Closes the rear of a robot joint and comes off for service.

- Datum: the housing's rim, 90 mm outside and 82 mm inside.
- Four M2.5 threads on an 82 mm circle, 90° apart, in bosses of 3.5 mm radius that reach into the bore.
- A foam gasket 1.5 mm thick lies on the rim and seals at 1 mm.
- A coloured trim ring, 72 mm inside, 90 mm outside and 2.8 mm high, lies on the cap under the same screws.
- A brake button 6 mm across, 21.5 mm off the axis, stands 2.5 mm above the rim. The cap must never press it.
- Dust and splashes to IP54; people may knock it.
- 2,400 a year.

At 2,400 a year a mould is worth having, and PC-ABS takes knocks. Walls are 1.5 to 2 mm, and about 1 mm in the lip, with draft on the upright faces.

- The crown is 71.5 mm across and 4.5 mm high, so the trim ring drops over it onto the 1.5 mm rim.
- The crown's inside is 2.7 mm above the cap's foot, which itself stands 1 mm above the housing. That leaves 3.7 − 2.5 = 1.2 mm over the brake button, but only while nobody touches the cap. The crown is 1.8 mm of PC-ABS across 67.5 mm. Even with its edge held rigid, about 190 N over the button bends it by 1.2 mm, and so does a knock of 0.12 J; a 200 g tool that falls 10 cm brings 0.2 J. So the crown needs a stop, and without one the cap can press the button. The stop belongs on the button's solenoid, which is 12.5 mm across and ends 1.5 mm below the housing's rim. The solenoid's designer is asked for a ring glued on it round the button, 8 mm inside, 10.4 mm outside and 4.7 mm high. Its top stands 4.7 − 1.5 = 3.2 mm above the rim, so the crown lands on it after 0.5 mm and keeps 0.7 mm over the button. At 190 N the ring carries about 110 N, or 3 MPa. It serves whichever of the four ways the cap goes on. A collar of that size under the crown would meet the button while the lip is still 2.5 mm above the rim, so a cap set down over 1 mm off would press the button with it. With the cap off, the button lies 0.7 mm deep in the ring, and the key for the cap's screws reaches it.
- Four feet, 1 mm high, stand round the screw holes. They meet the housing when the gasket is squeezed to 1 mm, and from there they spare the foam. Each stands on only 9.3 mm², so the screws get 0.1 N·m: about 200 N, or 22 MPa on a foot. At 0.4 N·m it would be 86 MPa, and PC-ABS yields at about 55, so overtightening would squash the feet and then the foam.
- A 2 mm lip centres the cap in the bore with 0.8 mm to spare all round. It is cut away at the four bosses.

CAD program (CadQuery, mm):

```python
"""Large cap. z = 0 is the underside of its rim, 1 mm above the housing's rim once the gasket is squeezed; +z points out of the joint."""

import cadquery as cq

CLEAR = {1.6: 1.8, 2: 2.4, 2.5: 2.9, 3: 3.4, 4: 4.5, 5: 5.5, 6: 6.6}
CAP_SCREW_IN = 4
CAP_BOSS_R = 3.5
CAP_FOOT_R = 2.3
GASKET_SQUEEZED = 1
CAP_RIM_T, CAP_H, CAP_WALL, CAP_LIP = 1.5, 4.5, 1.8, 2

r, ring_w, bore_r = 45, 9, 41
cap_circle_r = r - CAP_SCREW_IN
crown_r = r - ring_w - 0.25


def half_section(points):
    """A round piece, from corners (r, z)."""
    return cq.Workplane("XZ").polyline(points).close().revolve(360, (0, 0, 0), (0, 1, 0))


# centring lip
lip = half_section([(bore_r - 1.9, 0), (bore_r - 1.8, -CAP_LIP), (bore_r - 0.9, -CAP_LIP), (bore_r - 0.8, 0)])
lip = lip.cut(
    cq.Workplane("XY").polarArray(cap_circle_r, 45, 360, 4).circle(CAP_BOSS_R + 1.5).extrude(-CAP_LIP)
)

# flat inside: pushed in, it is to land on the ring asked for round the brake button
crown = half_section([
    (0, CAP_H - CAP_WALL), (crown_r - CAP_WALL - 0.2, CAP_H - CAP_WALL), (crown_r - CAP_WALL, 0), (r, 0),
    (r - 0.05, CAP_RIM_T), (crown_r, CAP_RIM_T), (crown_r - 0.1, CAP_H), (0, CAP_H),
])
crown = crown.faces(">Z").edges().chamfer(0.3)

# feet that set the gasket's squeeze
foot = cq.Solid.makeCone(CAP_FOOT_R - 0.05, CAP_FOOT_R, GASKET_SQUEEZED, cq.Vector(0, 0, -GASKET_SQUEEZED))
feet = cq.Workplane("XY").polarArray(cap_circle_r, 45, 360, 4).eachpoint(foot)

holes = (
    cq.Workplane("XY", origin=(0, 0, CAP_RIM_T))
    .polarArray(cap_circle_r, 45, 360, 4)
    .circle(CLEAR[2.5] / 2)
    .extrude(-(CAP_RIM_T + GASKET_SQUEEZED))
)

cap = crown.union(lip).union(feet).cut(holes)

result = cap
```
